- Holds a flat silencer in the exhaust trough of a seven-valve pneumatic terminal and lets the exhaust air out, even with a hand or rag on top.
- The silencer must be changeable by undoing one screw.
- Datum: x from the supply base's left face, z from its underside, y rearward.
- Trough rim: z 53.3, x 18 to 35.2, y 9.5 to 107.
- Silencer: 13.8 × 76 × 3 mm, flush with the rim, centred on x 26.6, y 21 to 97.
- Front, x 20.9 to 32.3: rim 1.3 mm lower; an opening at y 13.4 to 19.3 leads down to an undercut forward to y 11, z 45 to 48.45.
- Rear: M3 insert at x 26.6, z 47.5, face at y 104.5 in a notch, 9.4 mm wide, floor z 43.
- Right: valves from x 35.35, 66.3 mm high.
- Load: 30 N from a thumb. −5 to 50 °C, splashed.
- Yearly need: 20,000.

Air has to leave upward through a part that also holds the silencer down. Five channels between six 1.2 mm fins are cored 6 mm deep from above, and four pockets come up from below. They overlap by 0.5 mm in height, which opens 20 slots of about 1.9 × 17.5 mm, some 650 mm² in all, with no separate slot tooling. The channels run out at both ends, so a hand on the fins does not shut them.

The pockets are wider than the silencer. Only the ribs between them and the end walls touch it, and these keep it in its seat.

For a one-screw change, a toe at the front slides forward and hooks 2 mm under the trough's wall. A lug at the rear takes the M3 screw through a 3.2 mm hole. The screw lies lengthwise, so it also stops the toe from sliding back out.

Injection moulding in PA6-GF30 forms fins, toe and lug in one piece; the toe, the screw hole and the hollow ends need slides.

CAD program (build123d, mm):

```python
"""Exhaust cover."""

from build123d import *

DRAFT = 0.5
DEPTH = 107
VALVE_WEB = 0.8
COVER_TOP = 53.3
SUPPLY_L = 35.2
DECK = 42
TROUGH_X = 18
TROUGH_Y = 9.5
TROUGH_MID, TOE_Y, TOE_L, TOE_ZS, LUG_Y, LUG_Z = (TROUGH_X + SUPPLY_L) / 2, 13.6, 2.2, (45.5, 48.3), 104.5, 47.5  # its cover's toe and lug
VALVE_H = 23.5
VALVE_Z = DECK + VALVE_WEB
PLANES = {"X": Plane.YZ, "Y": Plane.XZ, "Z": Plane.XY}  # outlines across an axis are given in the other two coordinates
CORES = []  # the cored pockets, for the toolmaker


def rect(u0, u1, v0, v1, r=0):
    return poly([(u0, v0), (u1, v0), (u1, v1), (u0, v1)], r)


def poly(points, r=0):
    with BuildSketch() as outline:
        Polygon(*points, align=None)
        if r:
            fillet(outline.vertices(), r)
    return outline.sketch


def discs(d, *centres):
    with BuildSketch() as outline:
        with Locations(*centres):
            Circle(d / 2)
    return outline.sketch


def prisms(axis, a, b, outlines, draft=0, r=0):
    """The outlines extruded along the axis from a to b, narrowing by the draft, with the edges at b rounded by r."""
    sign, solids = -1 if axis == "Y" else 1, []
    plane = PLANES[axis].offset(sign * a)
    way = plane.z_dir * sign * (b - a)
    for face in (f for outline in outlines for f in outline.faces()):
        solid = Solid.extrude(face.moved(plane.location), way)
        sides = [f for f in solid.faces() if abs(f.normal_at().dot(plane.z_dir)) < 0.5]
        solid = solid.draft(sides, Plane(plane.origin, z_dir=way), draft) if draft else solid
        solids.append(solid.fillet(r, solid.faces().sort_by(Axis(plane.origin, way))[-1].edges()) if r else solid)
    return solids


def pad(axis, a, b, *outlines, draft=0, r=0, mode=Mode.ADD):
    add(prisms(axis, a, b, outlines, draft, r), mode=mode)


def core(axis, a, b, *outlines, draft=DRAFT, r=0):
    """A moulded pocket with its mouth at a and its floor at b, which meets the walls in a radius r."""
    pad(axis, a, b, *outlines, draft=draft, r=r, mode=Mode.SUBTRACT)
    CORES.append((axis, a, b, outlines, draft))


left, right, top, fins = TROUGH_X + 0.1, SUPPLY_L - 0.1, VALVE_Z + VALVE_H - 0.3, 6
pitch = (right - left - 1.2) / (fins - 1)
with BuildPart() as cover:
    pad("Z", COVER_TOP, top, rect(left, right, TROUGH_Y, DEPTH))
    core("Z", top, 60, *[rect(left + 1.2 + k * pitch, left + (k + 1) * pitch, TROUGH_Y - 1, DEPTH + 1) for k in range(fins - 1)])
    core("Z", COVER_TOP, 60.5, *[rect(left + 1.2, right - 1.2, 21.5 + 19.1 * k, 39.1 + 19.1 * k) for k in range(4)])
    for face, floor in ((TROUGH_Y, 19.5), (DEPTH, 98.5)):
        core("Y", face, floor, rect(left + 1.2, right - 1.2, COVER_TOP + 1.4, 60.5))
    # It slides forward, so that its toe hooks under the trough's front wall, and one screw holds its lug at the rear
    pad("Z", COVER_TOP, COVER_TOP - 1.2, rect(TROUGH_MID - 5.5, TROUGH_MID + 5.5, TROUGH_Y, TOE_Y + 1), draft=1)
    pad("Z", COVER_TOP, TOE_ZS[0], rect(TROUGH_MID - 5.5, TROUGH_MID + 5.5, TOE_Y, TOE_Y + 3.2), draft=1)
    pad("Y", TOE_Y + 0.5, TOE_Y - TOE_L, rect(TROUGH_MID - 5.2, TROUGH_MID + 5.2, *TOE_ZS))
    pad("Z", COVER_TOP, LUG_Z - 4.2, rect(TROUGH_MID - 4.5, TROUGH_MID + 4.5, LUG_Y, DEPTH), draft=DRAFT)
    core("Y", DEPTH, LUG_Y, discs(3.2, (TROUGH_MID, LUG_Z)))

result = cover.part
```
